A carriage needs something to roll on along the first 4.5 m of a bridge beam, where the beam also rests on its post; another length continues from there. The track lies under the beam, whose side face and end are the datums, and whose lower corner has a 12 mm radius. Steel wheels 34 mm wide run on top, centred 25 mm out from the face, with up to 5 kN each. Rollers press from below and against an edge 45 mm out.

The post bolts up from beneath with M16 bolts 28 mm inside the face, at 40, 170, 300 and 620 mm from the end, and a 16 mm dowel at 235 mm. The hall is dry and full of wood dust. We need 48 a year.

Three faces have to be straight and smooth as bought, because machining 4.5 m lengths is slow. Bright-drawn S355 flat bar, 100 x 20 mm, gives that; it is only sawn, drilled and tapped, then welded to the beam with its running faces left unpainted.

Of the 100 mm width, 45 mm stands out for the wheels and 55 mm lies under the beam for the weld and the post's bolts. The lip bends from where the beam's flat begins, 25 + 12 = 37 mm from the wheel's centre. If 5 kN spreads over 50 mm of track, the stress is 5,000 x 37 / (50 x 20²/6) = 56 MPa.

The 20 mm thickness also takes the M16 threads directly, so no nuts are needed inside the beam. The dowel hole goes right through. The model shows it finished: it is first drilled to 14 mm, as is its mate in the post's head plate, and the two are opened out and reamed together to 16 H7 once the beams are set parallel and bolted down.

The model, in build123d:

```python
"""Post track.

z runs along the beam from its end, x out from the beam, y through the thickness.
x = 0 is the middle of the bar's width, 5 mm inside the beam's side face.
"""

from build123d import *

BEAM_W = 200
TRACK_W, TRACK_T, TRACK_OUT = 100, 20, 45  # bright-drawn flat bar, h11; the tracks stand 45 out from the beams
TRACK_END = 4500  # length of the bar that lies over a post
PACKER_W = TRACK_W - TRACK_OUT
HEAD_BOLT_X, HEAD_BOLT_Y, DOWEL_Y, DOWEL_D = 72, (40, 170, 300, 620), 235, 16
Y = Vector(0, 1, 0)
STAND = (Align.CENTER, Align.CENTER, Align.MIN)
CUT = Mode.SUBTRACT


def pegs(d, starts, way, length, mode=Mode.ADD):
    with Locations(*[Plane(start, z_dir=way).location for start in starts]):
        Cylinder(d / 2, length, align=STAND, mode=mode)


def holes(d, mouths, way, depth):
    pegs(d, mouths, way, depth, CUT)


width = TRACK_W
length = TRACK_END

x = HEAD_BOLT_X - (BEAM_W / 2 - PACKER_W) - width / 2
with BuildPart() as bar:
    Box(width, TRACK_T, length, align=STAND)
    holes(16, [(x, TRACK_T / 2, z) for z in HEAD_BOLT_Y], -Y, TRACK_T)
    if width == TRACK_W:
        holes(DOWEL_D, [(x, TRACK_T / 2, DOWEL_Y)], -Y, TRACK_T)

result = bar.part
```
